- Job: carries the floor head of a hand-pushed pool vacuum over tiles and liner.
- Datum: the axle's centre, 16 mm above the floor.
- Axle: a fixed stainless pin, 3 mm in diameter.
- Wheel house: a slot 13.4 mm wide at the axle, narrowing to 12.8 mm at its top. Its roof is an arc of 17 mm radius about the axle.
- Load: up to 50 N on one wheel, when the user leans on the pole.
- Motion: free rolling at walking pace or slower, both ways.
- Environment: chlorinated water at 5 to 35 °C, with sand, and no grease.
- Quantity: 120,000 a year.

The wheel turns wet and ungreased on steel, so it is moulded in acetal, which slides well and takes up little water.

The axle height sets the diameter at 32 mm, which leaves 1 mm under the roof. The hub is 12.6 mm long and stands 0.8 mm past the rim on each side, so the hub rubs on the slot and the rim stays clear. At 50 N the bore sees 50 / (3 × 12.6) = 1.3 MPa, low for acetal. The bore is 3.24 mm, loose on the pin.

The tread is 11 mm wide with eased edges, to spare a soft liner. A 2 mm web joins rim and hub, so no section is thick enough to sink. The shape is the same on both sides of its middle plane, where the mould parts and where each half leaves with draft. Only the bore has none: a straight, polished core pin forms it, so that it bears on the axle over its whole length.

The model, in CadQuery:

```python
"""Wheel."""

import cadquery as cq

WHEEL_D = 32
WHEEL_W = 11
AXLE_D = 3

r, h, bore = WHEEL_D / 2, WHEEL_W / 2, AXLE_D / 2 + 0.12
# (radius, z) corners of the upper half
half = [(bore, h + 0.8), (3.4, h + 0.8), (3.6, 1), (r - 2.3, 1), (r - 2.1, h), (r - 0.9, h), (r - 0.1, h - 1)]
wheel = (
    cq.Workplane("XZ")
    .polyline([*half, (r, 0), *((q, -z) for q, z in half[::-1])])
    .close()
    .revolve(360, (0, 0, 0), (0, 1, 0))
)

result = wheel
```
